A rover is towed by two DIN 580 M10 eye bolts in its front tube, and each eye needs something solid to screw into. The tube is 50 mm deep from front to back, with 2 mm walls. At each eye, 170 mm either side of the middle and at half height, both walls have a 20 mm hole in line.

The bolt's shank is 17 mm long, and its 25 mm collar must seat on the front face. Hauling the loaded rover up a 15° ramp takes about 600 N; with a snatch on a single eye, count on 1.8 kN, not always straight ahead. Water must not get into the tube through the thread. Two per rover, 80 a year.

A 2 mm wall can neither hold an M10 thread nor resist a sideways pull. The boss therefore runs through the whole tube: a plain 50 mm long cylinder whose ends are flush with both faces. Welded at each end, it resists a slanting pull as a couple over 50 mm, instead of bending the front wall. Both welds run all round and are dressed flush: the 25 mm collar covers the front one and would rock on a bead, and the foam seal of the tray behind the tube presses on the rear one.

It is turned from S235, like the tube, so it welds readily. The diameter is 19.8 mm, which leaves 0.2 mm to slip into the holes, and both ends have a 0.5 mm chamfer.

The M10 thread is 22 mm deep, so the 17 mm shank seats on its collar before it runs out of thread. The drilling stops about 25 mm in, and the solid rest keeps water out. In a straight pull of 1.8 kN the bolt's 58 mm² stress area bears only 31 MPa.

The part in CadQuery (millimetres):

```python
"""Eye boss."""

import cadquery as cq

TUBE_W = 50
EYE_BOSS_D = 20
EYE_THREAD = 22
PITCH = {2: 0.4, 3: 0.5, 4: 0.7, 5: 0.8, 6: 1, 8: 1.25, 10: 1.5, 12: 1.5, 20: 1.5, 22: 1.5, 23: 1, 25: 1.5}
TAP_DRILL = {3: 2.5, 4: 3.3, 5: 4.2, 8: 6.8, 10: 8.5, 20: 18.5}


def tapped(body, places, size, z, depth):
    """Blind threads from the face at z; the tap drill runs two pitches further."""
    face = cq.Workplane("XY", origin=(0, 0, z)).pushPoints(places)
    thread = face.circle(size / 2).extrude(depth)
    drill = face.circle(TAP_DRILL[size] / 2).extrude(depth + 2 * PITCH[size] * depth / abs(depth))
    return body.cut(thread).cut(drill)


boss = (
    cq.Workplane("XY")
    .circle((EYE_BOSS_D - 0.2) / 2)
    .extrude(-TUBE_W)
    .edges("%CIRCLE")
    .chamfer(0.5)
)
boss = tapped(boss, [(0, 0)], 10, 0, -EYE_THREAD)

result = boss
```
